- Backs up a control lever on a foam flap: sits on the opposite skin and receives the lever's screws.
- Datum: centre of the lever's seat; the plate's own seat is 8.2 mm below, with foam between.
- Plate recess in the foam: 13.4 x 15.4 mm.
- Two 4.8 mm holes run through the foam at x ±4, y 0.
- The lever's base is 1.5 mm thick. Its screws are 2.2 x 6.5 mm tapping screws.
- The lever tries to tip in use, which pulls about 16 N on each screw.
- The foam crushes at about 0.2 MPa, so tightening the screws must not squeeze it.
- Outdoor use. Four per aircraft, 1,600 a year.

Screws tightened against foam would sink in and work loose. So the plate has two posts, 8.2 mm long, that pass through the foam and meet the lever's base. The screws then clamp plastic on plastic, and the foam is only held.

The plate is 13 x 15 x 1.5 mm and fills its recess with 0.2 mm all round. The posts are 4.7 mm at the foot and taper by 1° a side to about 4.4 mm, which clears the 4.8 mm holes.

Each post has a 1.7 mm pilot hole, 7.2 mm deep. The screw reaches 5 mm into it, but about 2 mm of that is its point, which hardly holds. 16 N over the other 3 mm of thread (π x 2.2 x 3 = 21 mm²) is about 0.8 MPa, and ABS bears some 20 MPa in shear. The hole stops short of the plate, so the outer skin stays closed.

ABS takes tapping screws well. Sunlight makes it brittle, so it is moulded in black: the carbon black in it shields it. All features point one way, so a plain two-part mould does it.

CAD program (build123d, mm):

```python
"""Horn plate."""

import math
from build123d import *

WALL = 1.5
PILOT = 1.7
HORN_BASE = (16, 15)
HORN_SCREW_X = 4
HORN_GRIP = 8.2
DRAFT = 1


def at_z(z):
    return Plane.XY.offset(z)


def outline(corners, plane=Plane.XY):
    """A sketch through corners (a, b) or (a, b, radius)."""
    if sum(p[0] * q[1] - q[0] * p[1] for p, q in zip(corners, [*corners[1:], corners[0]])) < 0:
        corners = corners[::-1]
    spots, bends, edges = [Vector(c[0], c[1]) for c in corners], [], []
    for i, corner in enumerate(corners):
        here, radius = spots[i], corner[2] if len(corner) > 2 else 0
        back, on = (spots[i - 1] - here).normalized(), (spots[(i + 1) % len(spots)] - here).normalized()
        half = math.radians(back.get_angle(on)) / 2
        reach = radius / math.tan(half)
        bends.append((here + back * reach, radius and here + (back + on).normalized() * (radius / math.sin(half) - radius), here + on * reach))
    for (start, crown, end), following in zip(bends, [*bends[1:], bends[0]]):
        if isinstance(crown, Vector):
            edges.append(Edge.make_three_point_arc(start, crown, end))
        if (following[0] - end).length > 1e-6:
            edges.append(Edge.make_line(end, following[0]))
    return plane * Face(Wire(edges))


def about(size, middle=0):
    return middle - size / 2, middle + size / 2


def rect(a, b, radius=0, plane=Plane.XY):
    return outline([(a[0], b[0], radius), (a[1], b[0], radius), (a[1], b[1], radius), (a[0], b[1], radius)], plane)


def pin(d, start, end, draft=0):
    """A round from start to end that narrows by draft."""
    way = Vector(end) - Vector(start)
    plane = Plane(start, z_dir=way)
    if draft:
        return Solid.make_cone(d / 2, d / 2 - way.length * math.tan(math.radians(draft)), way.length, plane)
    return Solid.make_cylinder(d / 2, way.length, plane)


def cut(*solids):
    add(list(solids), mode=Mode.SUBTRACT)


def holes(d, centres, z):
    cut(*(pin(d, (x, y, z[0]), (x, y, z[1])) for x, y in centres))


with BuildPart() as plate:
    extrude(rect(about(13), about(HORN_BASE[1]), 1, at_z(-HORN_GRIP - WALL)), WALL)
    for x in (HORN_SCREW_X, -HORN_SCREW_X):
        add(pin(4.7, (x, 0, -HORN_GRIP), (x, 0, 0), DRAFT))
        holes(PILOT, [(x, 0)], (-HORN_GRIP + 1, 1))

result = plate.part
```
